Two of these pins carry a gimbal hoop inside an oil cup, one from each side.

Distances are from the gimbal's centre, along the pin's axis.
- The cup's aluminium wall runs from 64 to 74 mm, with a Ø13 reamed hole and a Ø15.9 spot face outside.
- The hoop's ball bearing has a 6 mm bore and lies between 40.1 and 45.1 mm. Its inner ring is 8.2 mm across at the face.
- The hoop must turn freely, with a little end play, and stay centred.
- The pin goes in from outside when the hoop is already in the cup, and must come out again for service.
- No oil may leak past it.
- Load about 10 N a pin at a 3 g snatch.
- Outside, there is room up to 86 mm.
- 60 a year.

With 10 N to carry, the bearing and the wall set the sizes, not strength. The pin is turned in one setting from 303 stainless, which cuts freely, so journal and press seat share one axis.

The journal is 5.99 mm and slides into the 6 mm bearing. Behind it a Ø8 shoulder ends at 45.25 mm, which leaves 0.15 mm of end play on each side. At Ø8 it can touch only the bearing's inner ring, 8.2 mm across, and never the outer one.

The seat is 13.04 mm over 9 of the wall's 10 mm, up to about 0.04 mm larger than the hole. This press fit holds the pin and, with retaining compound, keeps the oil in. A short lead-in starts it straight. The Ø15.5 head, 6 mm thick, stops on the spot face and so sets the end play without measuring.

A press fit in a blind place needs a way out: an M5 thread, 10 mm deep from the head's face, takes a puller screw.

The model, in FreeCAD:

```python
"""Trunnion. From the head's underside; pressed through the cup's wall, and drawn out by its M5 thread."""

import FreeCAD as App
import Part
from FreeCAD import Vector

PITCH = {3: 0.5, 4: 0.7, 5: 0.8, 6: 1, 8: 1.25, 12: 1.75}  # ISO metric coarse
TAP_DRILL = {3: 2.5, 4: 3.3, 5: 4.2, 6: 5, 8: 6.8, 12: 10.2}
LEAD_IN = 0.5
CUP_BORE = 128
HOOP_FLAT = 44
BEARING_W = 5
BEARING_FLANGE = (15, 1.1)
END_PLAY = 0.15
TRUNNION_SEAT = 74
TRUNNION_D = 13
TRUNNION_PRESS = 0.04
TRUNNION_HEAD = 15.5
TRUNNION_HEAD_T = 6
TRUNNION_TAP = 10
PIN_SHOULDER = 8
PIN_JOURNAL = 5.99
BEARING_SEAT = HOOP_FLAT + BEARING_FLANGE[1] - BEARING_W
BEARING_FACE = BEARING_SEAT + BEARING_W + END_PLAY
DOWN = Vector(0, 0, -1)


def half_section(*points):
    """The section of a round piece, as (radius, height)."""
    corners = [Vector(r, 0, z) for r, z in points]
    return Part.Face(Part.makePolygon(corners + corners[:1]))


def core_depth(m, depth):
    return depth + 3 * PITCH[m]


def tapped(shape, m, depth, position):
    """Blind tapped hole, down from the position."""
    thread = Part.makeCylinder(m / 2, depth, position, DOWN)
    core = Part.makeCylinder(TAP_DRILL[m] / 2, core_depth(m, depth), position, DOWN)
    return shape.cut(thread).cut(core)


seat, fit = (TRUNNION_D + TRUNNION_PRESS) / 2, CUP_BORE / 2 - TRUNNION_SEAT
shoulder, tip, c = BEARING_FACE - TRUNNION_SEAT, BEARING_SEAT - TRUNNION_SEAT, LEAD_IN
pin = half_section((0, tip), (PIN_JOURNAL / 2 - c, tip), (PIN_JOURNAL / 2, tip + c), (PIN_JOURNAL / 2, shoulder), (PIN_SHOULDER / 2, shoulder), (PIN_SHOULDER / 2, fit),
                   (seat - c, fit), (seat, fit + 2 * c), (seat, 0), (TRUNNION_HEAD / 2, 0), (TRUNNION_HEAD / 2, TRUNNION_HEAD_T), (0, TRUNNION_HEAD_T))
pin = pin.revolve(Vector(0, 0, 0), Vector(0, 0, 1), 360)
pin = tapped(pin, 5, TRUNNION_TAP, Vector(0, 0, TRUNNION_HEAD_T))

result = pin
Part.show(result)
```
